A robot's lid is a sandwich of thin plastic skins, too soft to hang on its hinges alone. Two of these parts, one behind each hinge arm, stiffen it from front to rear. Distances run backward from the hinge axis.

- Room between the skins: 15.9 mm. Both skins are bonded to the part.
- Each hinge arm ends in a straight tongue, 12.7 wide and 12.4 mm high, that reaches back to 86 mm. It has M4 threads from below at 58 and 69 mm. The arm's curved neck needs the room up to 48 mm.
- A crossbar for the latch lies across the lid; its front face is at 544 mm.
- Worst load: someone leans on the open lid with 80 N at its edge, 600 mm out. Only one arm is held by the actuator, so one part may take it all.
- Keep it light, since the lid is lifted by a small drive.
- 24 a year.

A square tube answers most of this at once: it fills the gap between the skins, gives them flat faces to bond to, and takes the arm's tongue in its bore. I saw it from stock 6063-T6 tube, 15.875 mm square with a 1.5 mm wall. The bore is 12.9 mm, so the tongue slides in with about 0.2 mm of play across its width.

The tube starts 50 mm behind the hinge, just clear of the neck, and is 474 mm long. The tongue enters by 36 mm. Two 4.5 mm holes, 8 and 19 mm from the front end, go through the lower wall only. The arm's screws pull the tongue down onto that wall, and the top stays whole under the skin.

At the second hole the bending moment is 80 N x 0.53 m = 42 N m. The section there, less the hole, has about 307 mm³, which gives 138 MPa. That is below the alloy's yield even if the tongue inside is ignored.

The model, in CadQuery:

```python
"""Lid spar: y runs forward from the robot's middle, with the hinge axis at y = HINGE_Y; z runs up from the tube's middle."""

import cadquery as cq

CLEAR = {3: 3.4, 4: 4.5, 5: 5.5, 6: 6.6, 8: 9.0}  # ISO 273 medium
HINGE_Y = 254
ARM_NECK = (35, 48)
ARM_SCREWS = (-69, -58)
SPAR = 15.875
SPAR_WALL = 1.5
SPAR_Y = (-270, HINGE_Y - ARM_NECK[1] - 2)
LID_SPAR = (SPAR_Y, [(0, HINGE_Y + y) for y in ARM_SCREWS])  # ends, and screws in the lower wall


def lid_tube(ends, screws):
    return (
        cq.Workplane("XZ", origin=(0, ends[1], 0))
        .rect(SPAR, SPAR)
        .rect(SPAR - 2 * SPAR_WALL, SPAR - 2 * SPAR_WALL)
        .extrude(ends[1] - ends[0])
        .copyWorkplane(cq.Workplane("XY"))
        .pushPoints(screws)
        .circle(CLEAR[4] / 2)
        .cutBlind(-SPAR)
    )


result = lid_tube(*LID_SPAR)
```
